Tools plug into the wrist of an arm prosthesis and can be set at twelve angles. This part sits at the wrist's mouth and stops the plugged-in tool from turning.

Requirements, from the wrist's axis and its front face:
- It lies in a recess 46.4 mm across and 2.5 mm deep, and nothing may stand out in front.
- Five countersunk M3 screws on a 37 mm circle, the first at 0 degrees, pass through it and clamp the whole wrist.
- The plug's collar is 24 mm across and reaches 2.3 mm into the recess. It has twelve gaps, one of them at 0 degrees, each 3 mm wide with a round floor at 9.7 mm radius.
- The plug must slide in by hand, even when gritty.
- Twist: 5 N m.
- 20 tool changes a day for three years, in mud and rain.
- 100 a year.

This is a flat piece with a detailed hole, so I laser cut it from 2.5 mm stainless 304, then drill and countersink the screw holes and tumble off the burrs. The thickness fills the recess.

Twelve round-nosed teeth, 2.5 mm wide, enter the collar's 3 mm gaps with 0.25 mm on each side and at the tip. That lets grit pass and costs a degree or so of play each way. Between the teeth the hole is 25.6 mm across, 0.8 mm clear of the collar all round.

Not all teeth will touch at once. If only three take 5 N m, each carries 144 N about 1.2 mm from its root: 173 N mm on a section of 2.6 mm³, or 66 MPa. That is comfortable for this steel.

The 6.72 mm countersinks put the screw heads flush and leave 0.8 mm of straight hole below. Five screws free the ring when it is worn.

CAD program (CadQuery, mm):

```python
"""Toothed ring."""

import cadquery as cq

TEETH = 12
TOOTH_GAP = 3
TOOTH_ROOT_R = 9.7
FACE_SCREWS = 5
FACE_SCREW_PCD = 37
M3_CLEAR = 3.4
M3_SINK = 6.72
TOOTH_RING_D = 46
TOOTH_RING_T = 2.5
TOOTH_PLAY = 0.25
TOOTH_TIP_R = 12.8


def make_toothed_ring():
    ring = cq.Workplane("XY").circle(TOOTH_RING_D / 2).circle(TOOTH_TIP_R).extrude(TOOTH_RING_T)

    # The mouth of the wrist: twelve round-nosed teeth that enter the gaps of the plug's collar.
    teeth = (
        cq.Workplane("XY")
        .polarArray(TOOTH_ROOT_R + TOOTH_PLAY + 3, 0, 360, TEETH)
        .slot2D(6, TOOTH_GAP - 2 * TOOTH_PLAY)
        .extrude(TOOTH_RING_T)
    )

    underside = cq.Workplane(cq.Plane(origin=(0, 0, 0), xDir=(1, 0, 0), normal=(0, 0, -1)))
    return (
        ring.union(teeth)
        .copyWorkplane(underside)
        .polarArray(FACE_SCREW_PCD / 2, 0, 360, FACE_SCREWS)
        .cskHole(M3_CLEAR, M3_SINK, 90)
    )


result = make_toothed_ring()
```
